The tilt motor of a drone's small camera gimbal needs a cap that closes the gimbal's left cheek and carries the motor's fixed half and one bearing, against a peak torque of 4 mN m. All distances run outward along the tilt axis from the camera's middle: the cheek has a 14.6 mm bore, a 16.2 mm outside diameter, an end face at 12.2 mm and a notch 1.6 mm wide at its lower side; the 2 x 5 x 1.5 mm bearing starts at 9.6 mm, the stator (bore 6.8, 1.8 mm long, notch 0.66 mm wide) at 9.5 mm, and the sensor ring (bore 7.8, 0.3 mm thick, same notch) at 11.6 mm, while a 13.6 mm magnet cup spins up to 11.4 mm. The motor's 0.8 mm lead leaves by an open groove in the arm's outer face (at 11.3 to 11.4 mm), which runs to 11 mm aft of the axis and then turns down, and which the cap must cover; 500,000 a year.

Bearing, stator and sensor have to be concentric, so one moulded tube centres all three. Outside, at 6.74 mm, it carries the stator; a shoulder at 11.3 mm stops the stator and centres the sensor ring, which lies on the cap's inner face, 0.2 mm clear of the spinning cup. Inside, a 4.96 mm seat grips the bearing with 0.04 mm of press. The wall between is 0.9 mm.

A key 0.6 mm wide sets the angle of stator and sensor together. At 4 mN m it carries 1.1 N on about 0.29 mm², or 4 MPa, so PA6 is enough even if the adhesive lets go.

A 14.52 mm pilot centres the cap in the cheek, and a small key fits the notch. A flat tail reaches aft over the arm and shuts the groove on the lead, which gets there through a trough in the cap's inner face.

Every feature faces along the axis, so a two-plate mould makes it.

The model, in FreeCAD:

```python
"""Motor cap."""

import FreeCAD as App
import Part
from FreeCAD import Vector

HEAD_PAD_X = 8.8
CHEEK_X, CHEEK_R, CHEEK_BORE, CAP_H = (9.4, 12.2), 8.1, 7.3, 1.0
BEARING = (2, 5, 1.5)
PRESS = 0.04
COLLAR_T = 0.8
LID_X = (11.42, 12.9)
STATOR_H = 1.8
TUBE_D = 6.74
HALL_BORE = 7.8
MOTOR_KEY = (0.6, 0.25)


def about(middle, size):
    return middle - size / 2, middle + size / 2


def block(x, y, z):
    return Part.makeBox(x[1] - x[0], y[1] - y[0], z[1] - z[0], Vector(x[0], y[0], z[0]))


def turned(points):
    """A solid of revolution about z, from (radius, height) points."""
    corners = [Vector(r, 0, z) for r, z in points]
    face = Part.Face(Part.makePolygon(corners + corners[:1]))
    return face.revolve(Vector(0, 0, 0), Vector(0, 0, 1), 360)


BEARING_X = HEAD_PAD_X + COLLAR_T
CAP_INSIDE, CAP_FLOOR = CHEEK_X[1] - 0.3, CHEEK_X[1] + 0.2


def bearing_tube(outside, bearing, start):
    """Radius and height, from a tube's mouth down its lead-in and seat to the shoulder under the bearing's outer ring."""
    seat, shoulder = (bearing[1] - PRESS) / 2, start + bearing[2]
    return [(outside / 2, start), (seat + 0.15, start), (seat, start + 0.3), (seat, shoulder), (seat - 0.45, shoulder)]


def motor_seat(start, end):
    """Round a bearing tube: the shoulder that stops a stator and centres its Hall ring, and the key that clocks both."""
    (width, height), shoulder = MOTOR_KEY, start - 0.1 + STATOR_H
    return [ring(TUBE_D - 0.4, HALL_BORE - 0.06, shoulder, end),
            block((TUBE_D / 2 - 0.2, TUBE_D / 2 + height), about(0, width), (start + 0.4, end)),
            block((TUBE_D / 2, HALL_BORE / 2 + height), about(0, width), (shoulder, end))]


def cap(inside):
    """A cheek's cap about the tilt axis (z): a pilot, a key, and a tail along x that shuts the groove in the yoke's arm."""
    seat = CHEEK_X[1]
    pilot = turned([(0, seat + CAP_H), (CHEEK_R - 2.2, seat + CAP_H), (CHEEK_R, seat + 0.35), (CHEEK_R, seat), (CHEEK_BORE - 0.04, seat),
                    (CHEEK_BORE - 0.1, CAP_INSIDE), *inside, (inside[-1][0], CAP_FLOOR), (0, CAP_FLOOR)])
    key = block((-0.7, 0.7), (-CHEEK_R + 0.1, -CHEEK_BORE + 0.3), (seat - 0.4, seat + 0.1))

    tail = block((6.4, 12.2), (-3.4, 1.4), LID_X)
    tail = tail.makeFillet(0.8, [e for e in tail.Edges if e.BoundBox.ZLength > 1])
    low = LID_X[0] - 1
    tail = tail.cut(Part.makeCylinder(CHEEK_R + 0.075, seat + 0.05 - low, Vector(0, 0, low)))

    low = CAP_INSIDE - 0.1
    points = [(5.2, -0.7), (CHEEK_R, -0.7), (CHEEK_R, 0.7), (6.4, 2.4), (4.6, 2.4), (5.2, -0.7)]
    pocket = Part.Face(Part.makePolygon([Vector(x, y, low) for x, y in points]))
    pocket = pocket.extrude(Vector(0, 0, CAP_FLOOR - 0.05 - low))
    return pilot.multiFuse([key, tail]).removeSplitter().cut(pocket)


def ring(inside, outside, low, high):
    return turned([(inside / 2, low), (outside / 2, low), (outside / 2, high), (inside / 2, high)])


part = cap([(TUBE_D / 2, CAP_INSIDE), *bearing_tube(TUBE_D, BEARING, BEARING_X)])
result = part.multiFuse(motor_seat(BEARING_X, CAP_INSIDE + 0.1)).removeSplitter()
Part.show(result)
```
